Four 30 kg batteries stand two by two in a tray that is open at the front, and this part keeps them from sliding out when the vehicle brakes. The tray is 380 mm wide inside. Nominally the battery cases end 24 mm behind a line through two M8 threads in the floor, which lie 140 mm to either side of the middle, but case lengths vary by several millimetres. Allow for a hard stop at 1 g, about 1.2 kN. It must come out from above, with one tool, whenever batteries are changed. 60 are needed a year.

A flat bar across the tray touches both front batteries low down, where the cases are stiff. At 370 mm long it leaves 5 mm at each end of the 380 mm tray.

The cases vary in length, so the bar has two slots, 27 x 9 mm, in place of round holes. It can be pushed up to the batteries over 18 mm of travel and then screwed down. The slots leave 10.5 mm of metal at each edge of the 48 mm width.

Friction under the two M8 screws holds it: at only 5 kN of preload each, 0.15 x 10 kN = 1.5 kN, above the 1.2 kN of a hard stop.

The part is 8 mm S235, laser cut and powder coated. Nothing here calls for a stronger steel. The corners are rounded to 4 mm.

The model, in CadQuery:

```python
"""Battery stop."""

import cadquery as cq

CLEAR = {3: 3.4, 4: 4.5, 5: 5.5, 6: 6.6, 8: 9, 10: 11, 12: 13.5}  # clearance holes, ISO 273
BATTERY_STOP, BATTERY_STOP_SPAN = (48, 370, 8), 280


def about(size):
    return -size / 2, size / 2


result = (
    cq.Workplane("XY")
    .box(*BATTERY_STOP, centered=(True, True, False))
    .edges("|Z")
    .fillet(4)
    .cut(
        cq.Workplane("XY")
        .pushPoints([(0, y) for y in about(BATTERY_STOP_SPAN)])
        .slot2D(3 * CLEAR[8], CLEAR[8])  # pushed up to the cases, whatever their size
        .extrude(BATTERY_STOP[2])
    )
)
```
